Power reaches this plant monitor through a USB lead at the back of its base. The rear wall closes that side and lets the plug in. Datum: middle of the wall's bottom edge seen from outside, x to the right, z up.

- It stands on the floor sheet and covers the ends of both side walls, whose outer faces are at x = ±75 mm.
- Side walls' top edges: z = 110, to be matched.
- Two frame plates, 2 mm thick, meet its inner face at x = ±65.
- USB type B plug: moulded grip 12.5 mm wide and 11.5 mm high, centred at x = 19.9, z = 9.1. The socket's mouth lies 4.7 mm behind the wall's inner face, so the grip passes through the wall.
- The lead is plugged in and pulled out by hand, and the wall may have to come off with it in place.
- One a year.

The socket lies so deep that an opening for the plug's metal shell alone would stop the grip before the plug was home. The opening therefore has to pass the whole grip. A notch 16 mm wide and 16 mm high leaves 1.75 mm on each side and about 1.1 mm above, enough for a box that is aligned by hand.

The notch is open at the bottom edge. The wall can thus be lifted off over a lead that is still plugged in, which a closed hole would prevent.

The rest is a flat rectangle, 150 x 110 mm, that covers both side walls' ends. It is 2 mm card, cut with its notch on the laser, and has no load to carry.

CAD program (build123d, mm):

```python
"""Rear wall, drawn flat: y here is the brief's z (up), and z points out of the base, from the inner face at z = 0."""

from build123d import *

WALL = 2
BASE_Y = 150
BASE_WALL_H = 110
USB_NOTCH = 16
UNO_AT = (-55, -58)
USB_AT = (-6.3, 38.1)
FROM_EDGE = (Align.CENTER, Align.MIN)

with BuildPart() as wall:
    with BuildSketch():
        Rectangle(BASE_Y, BASE_WALL_H, align=FROM_EDGE)
        with Locations((-UNO_AT[1] - USB_AT[1], 0)):
            Rectangle(USB_NOTCH, USB_NOTCH, align=FROM_EDGE, mode=Mode.SUBTRACT)
    extrude(amount=WALL)

result = wall.part
```
